A motor's rotor is bonded to its shaft, and I want it clamped as well, in case the adhesive lets go. This ring does that. Datum is the rotor's rear face.

The rotor is 40 mm in the bore and 49.8 mm outside; its front face rests on a shaft collar 44 mm across. Behind the datum the shaft has an M36 × 1 thread, 3.5 mm long. A part that stands still begins 4 mm behind the datum and covers everything outside 39 mm diameter.

Peak torque is 1.25 N m in either direction, at up to 3,030 rpm. The ring is tightened from the rear before the shaft goes into its housing. Quantity: 1,200 a year.

Torque passes by friction on two faces, at the collar and at the ring, both at about 21 mm radius. That needs 1.25 / (2 × 0.15 × 0.021) = 200 N of clamping, little for an M36 thread. Three turns of it are enough, so the ring is 3 mm thick and stays 1 mm clear of the standing part.

If the adhesive has let go, the ring's face carries half the torque, 0.63 N m, and in one direction that unscrews the ring. At 200 N the thread's own friction resists with only about 0.58 N m, so the thread takes a drop of threadlocker before the ring is tightened.

At 46 mm outside it covers the rotor's inner edge by almost 3 mm and stays inside the rotor's own diameter.

Four 2.5 mm holes on a 41 mm circle take a pin spanner from the rear, with 1.25 mm of wall to the thread's outside diameter and to the rim.

The ring is turned and threaded on the bar and parted off. 7075-T6 keeps the short, fine thread strong at little weight.

The model, in CadQuery:

```python
"""Rotor clamp ring."""

import cadquery as cq

EDGE = 0.3
CLAMP_THREAD = (36, 1)
CLAMP_RING = (46, 3)
SPANNER_HOLES = (4, 2.5, 41)  # number, diameter, circle

result = (
    cq.Workplane("XY")
    .circle(CLAMP_RING[0] / 2)
    .extrude(CLAMP_RING[1])
    .edges("%CIRCLE")
    .chamfer(EDGE)
    .cut(cq.Workplane("XY").circle(CLAMP_THREAD[0] / 2).extrude(CLAMP_RING[1]))
    .cut(
        cq.Workplane("XY")
        .polarArray(SPANNER_HOLES[2] / 2, 0, 360, SPANNER_HOLES[0])
        .circle(SPANNER_HOLES[1] / 2)
        .extrude(CLAMP_RING[1])
    )
)
```
